- Datum, mm: craft's floor z = 0, bow −y, left +x.
- The right leg of a rider who sits astride a toy scooter. It is for looks and carries no weight; the rider is held at the seat.
- Hip: flat face at x = −5.4, with a hole 2.06 across and at least 1.6 deep along x, at y = 11.6, z = 66.8. Joined for good.
- Footboard: level at z = 45.3, from x = −13 out to its edge at −20.1, aft of y = 5.3. Aft of y = 10.6 the edge curves in round the rear rotor, on a radius of 31.1 about x = −35, y = 38, and the board ends at y = 16. Inboard of it the scooter's side rises to x = −8.2 at z = 56. Ahead of it the saddle's side panel leans in from x = −17.9 at z = 49.2 to −12.6 at z = 58, and is cut back for the leg: its rear edge lies at y = −0.3 at x = −12.3, 3.2 at −13.8 and 4.6 at −15.2.
- The foot should seem to stand on the board, but must not keep the rider from going fully home in its seat.
- Knocks, splashes and 1 m drops.
- 100,000 a year.

From hip to footboard the leg has to clear the scooter's sloping side, so it slants outward by 0.58 mm for each millimetre down. That puts the foot about 18 mm from the centre line, on the outer half of the board: its lowest point lies 0.7 mm inside the edge, and its side hangs over by 0.3 mm. The raised heel hangs about 1.6 mm over the edge's curve. The sole ends at z = 45.7: 0.4 mm of air is hardly seen, and the seat alone decides how deep the rider sits.

The knee comes forward to y = 1.8 and the ankle goes back to 10.6, which gives the crouch of a rider. The knee pad clears the cut-back edge of the saddle's panel by about 0.25 mm, the leg's tightest gap. Radii run from 3.9 mm at the hip to 3 at the knee and 2.2 at the ankle, with a boot and a knee pad as smooth swellings.

It is one solid ABS moulding, since ABS takes glue and chrome. A 2 mm peg, 1.6 mm long, goes into the hip. It and the flat face round it stay uncoated for the glue.

CAD program (CadQuery, mm):

```python
"""Right leg."""

import math
import cadquery as cq

FLANK_X = 5.4
SPLAY = 0.58  # arms and legs stand further out by this much for each mm down
LEG_X = 7.6
LIMB_SLIM = 0.85
LEG = ((11.6, 66.1, 3.9), (1.8, 62, 3), (10.6, 52.8, 2.2))  # hip, knee, ankle
BOOT = (((7.2, 56.3, 3), (10.9, 52.4, 2.5)), ((11.7, 51.2, 2.7), (8.4, 48, 2.3)))  # shaft, foot
KNEE_PAD = ((0.9, 62, 2.5), (2.4, 59.9, 2.5))
PEG_D, PEG_L, PEG_RISE = 2, 1.6, 0.7


def polar(r, angle, x=0.0):
    return x + r * math.cos(math.radians(angle)), r * math.sin(math.radians(angle))


def capsule(a, b):
    """Two balls (y, z, radius) in the plane x = 0 and the cone that touches both."""
    ra, rb, length = a[2], b[2], math.dist(a[:2], b[:2])
    touch = math.degrees(math.acos((ra - rb) / length))
    plane = cq.Plane(origin=(0, a[0], a[1]), xDir=(0, b[0] - a[0], b[1] - a[1]), normal=(1, 0, 0))
    return (
        cq.Workplane(plane)
        .moveTo(-ra, 0)
        .threePointArc(polar(ra, (180 + touch) / 2), polar(ra, touch))
        .lineTo(*polar(rb, touch, length))
        .threePointArc(polar(rb, touch / 2, length), (length + rb, 0))
        .close()
        .revolve(360, (0, 0, 0), (1, 0, 0))
        .val()
    )


def chain(joints):
    """Capsules from joint to joint; each begins a little inside the one before."""
    return [capsule((*a[:2], a[2] - 0.25 * bool(k)), b) for k, (a, b) in enumerate(zip(joints, joints[1:]))]


def limb_peg(joints, d, start, end):
    y, z = joints[0][:2]
    return cq.Workplane("YZ", origin=(start, y, z + PEG_RISE)).circle(d / 2).extrude(end - start)


def limb(joints, gear, x):
    first, *others = chain(joints) + [capsule(*ends) for ends in gear]
    flat = first.fuse(*others).clean()
    splay = cq.Matrix([[LIMB_SLIM, 0, -SPLAY, x + SPLAY * joints[0][1]], [0, 1, 0, 0], [0, 0, 1, 0], [0, 0, 0, 1]])
    flank = cq.Face.makePlane(100, 100, (FLANK_X, *joints[0][:2]), (1, 0, 0))
    return (
        cq.Workplane(obj=flat.transformGeometry(splay))
        .split(flank)
        .solids(">X")
        .union(limb_peg(joints, PEG_D, FLANK_X - PEG_L, FLANK_X + 0.5))
    )


def make_left_leg():
    return limb(LEG, (*BOOT, KNEE_PAD), LEG_X)


result = make_left_leg().mirror("YZ")
```
